A robot gripper holds paper cups between two curved aluminium jaws, and bare metal would slip or dent them. Please design the lining.

Each jaw is 15 mm high, with an upright inner face of 29 mm radius about the cup's axis that spans 45.7° to either side of the jaw's middle. The cup is 54 mm across at the jaw's mid-height, and its wall leans outward by 6.4° toward the rim. The lining may not reach further round the cup than the jaw does, because the cup enters between the jaws' ends.

A full cup weighs 0.5 kg and may be hot or wet. The gripper can press with up to 160 N. The jaws face each other, and I'd like one part for both. Each gripper takes two, so we need 4,000 a year.

The lining has to fill the wedge between an upright jaw and a leaning cup. An even strip would touch the cup along one edge only. The inner face therefore leans by 6.4°: the pad is 2.8 mm thick at the narrow end of the cup and 1.2 mm at the wide end, and its radius is 27 mm at mid-height.

It spans 45° to either side, just short of the jaw's ends, and has the jaw's full 15 mm of height. Left and right halves are alike, so the same pad fits the opposite jaw.

NBR gives a soft, grippy face that stands wet use, and moulding forms the wedge directly. Even with friction of only 0.3, a grip of 4.9 / (2 × 0.3) = 8 N carries the full cup at rest, so the paper needn't be pressed hard.

The model, in build123d:

```python
"""Jaw pad."""

import math
from build123d import *

JAW_H = 15
JAW_WRAP = 45
CUP_D = 54
CUP_TAPER = 6.4
JAW_PAD = 2
sin, cos, tan = (lambda a, f=f: f(math.radians(a)) for f in (math.sin, math.cos, math.tan))


def chamfered(profile):
    """The corners of a profile; a third number at a point is its chamfer."""
    corners = []
    for before, point, after in zip(profile[-1:] + profile[:-1], profile, profile[1:] + profile[:1]):
        if len(point) == 2:
            corners.append(point)
            continue
        for other in (before, after):
            share = point[2] / math.dist(point[:2], other[:2])
            corners.append((point[0] + (other[0] - point[0]) * share, point[1] + (other[1] - point[1]) * share))
    return corners


def half_section(profile, plane=Plane.XZ):
    with BuildSketch(plane) as sketch:
        with BuildLine():
            Polyline(*chamfered(profile), close=True)
        make_face()
    return sketch.sketch


r, lean = CUP_D / 2, JAW_H / 2 * tan(CUP_TAPER)
with BuildPart() as pad:
    revolve(half_section([(r - lean, 0), (r + JAW_PAD, 0), (r + JAW_PAD, JAW_H), (r + lean, JAW_H)], Plane.XZ.rotated((0, 0, -JAW_WRAP))), Axis.Z, 2 * JAW_WRAP)

result = pad.part
```
